- Stands on a cabinet's sill, and turned over under its lintel, where two doors meet. It catches the left door's lock rod and holds a seal round that door's edge channel.
- Datums: the sill, the front of its sealing rim, the channel's middle. The sill is 45 mm deep up to a step, with screw pilots at ±21 mm, 32 mm back.
- The channel is 50 mm wide, reaches 16 mm back and ends 5 mm above the sill. The seal is 3 mm sponge, 20 mm high, to be squeezed 25 to 40%.
- The rod is 8 mm, tapering to 3 mm over its last 10 mm, 25 mm back. Its tip is 5 mm above the sill when locked, and withdraws 24.3 mm. Side load: 400 N.
- 14 mm gaskets bear on the front, centred 31.5 mm to one side (up to 24 mm high) and 24 mm to the other.
- 600 a year.

The block has to guide the rod in, hold the sponge and continue the rim's front face for the door gaskets. I mill it from PA6 plate: a steel rod slides on it dry, and 600 a year do without a mould.

- **Height:** 24 mm backs the shorter gasket to its end. The locked rod reaches 19 mm in, and clears the top by 5.3 mm when withdrawn.
- **Rod hole:** 8.5 mm, opening to 13 mm at 30° to the axis. The 3 mm tip is still caught when it is 5 mm off centre, and the ramp draws the door in.
- **Recess:** 54 mm wide, so the sponge has 2 mm at each side (33% squeeze) and 1.8 mm behind the channel (40%). Above the sponge the back wall stands 0.8 mm forward as a lip.
- **Front:** 10 mm wide on either side of the recess, flush with the rim.
- **Screws:** their heads sink into 9 mm wells over a 4 mm floor.

The model, in CadQuery:

```python
"""Centre block. Stands round the end of the overlap channel; its ramp draws the rod and the door in.

z = 0 is the sill, x = 0 the channel's middle, and y = 0 lies 10 mm behind the front of the sealing rim.
CHANNEL_Z and ROD_Z count from the left door's outer face, which is DOOR_FACE in front of y = 0.
"""

import cadquery as cq

RIM_H = 10
STEP_Y = 35
SMALL_CLEAR = 4.6
DOOR_FACE = 18
CHANNEL_W = 50
CHANNEL_Z = 24
ROD_Z = 33
BLOCK_H, BLOCK_SCREW, BLOCK_Y = 24, 21, 22  # centre blocks
BLOCK_SEAT, BLOCK_BORE, BLOCK_MOUTH, BLOCK_RAMP = 4, 8.5, 13, 30
RECESS_W, RECESS_R, RECESS_GAP = CHANNEL_W + 4, 5.5, 1  # round the end of the overlap channel
LINING_H = 20
LINING_GAP = 1.8
WELL_D = 9  # for the head of a screw 4 or 4.2
BOTH = (-1, 1)


def recess(gap, height):
    """Space round the overlap channel, at a gap behind it; it runs out past the sealing rim."""
    return (
        cq.Workplane("XY", origin=(0, -RIM_H, 0))
        .rect(RECESS_W, 2 * (RIM_H + CHANNEL_Z - DOOR_FACE + gap))
        .extrude(height)
        .edges("|Z")
        .fillet(RECESS_R)
    )


rod = (0, ROD_Z - DOOR_FACE)
result = (
    cq.Workplane("XY")
    .polyline([(-37, -RIM_H), (37, -RIM_H), (37, 12), (27, STEP_Y - 3), (-27, STEP_Y - 3), (-37, 12)])
    .close()
    .extrude(BLOCK_H)
    .cut(recess(RECESS_GAP, BLOCK_H))
    .cut(recess(LINING_GAP, LINING_H))
    .faces(">Z")
    .workplane(origin=(0, 0, BLOCK_H))
    .pushPoints([rod])
    .cskHole(BLOCK_BORE, BLOCK_MOUTH, 2 * BLOCK_RAMP)
    .faces(">Z")
    .workplane(origin=(0, 0, BLOCK_H))
    .pushPoints([(s * BLOCK_SCREW, BLOCK_Y) for s in BOTH])
    .cboreHole(SMALL_CLEAR, WELL_D, BLOCK_H - BLOCK_SEAT)
)
```
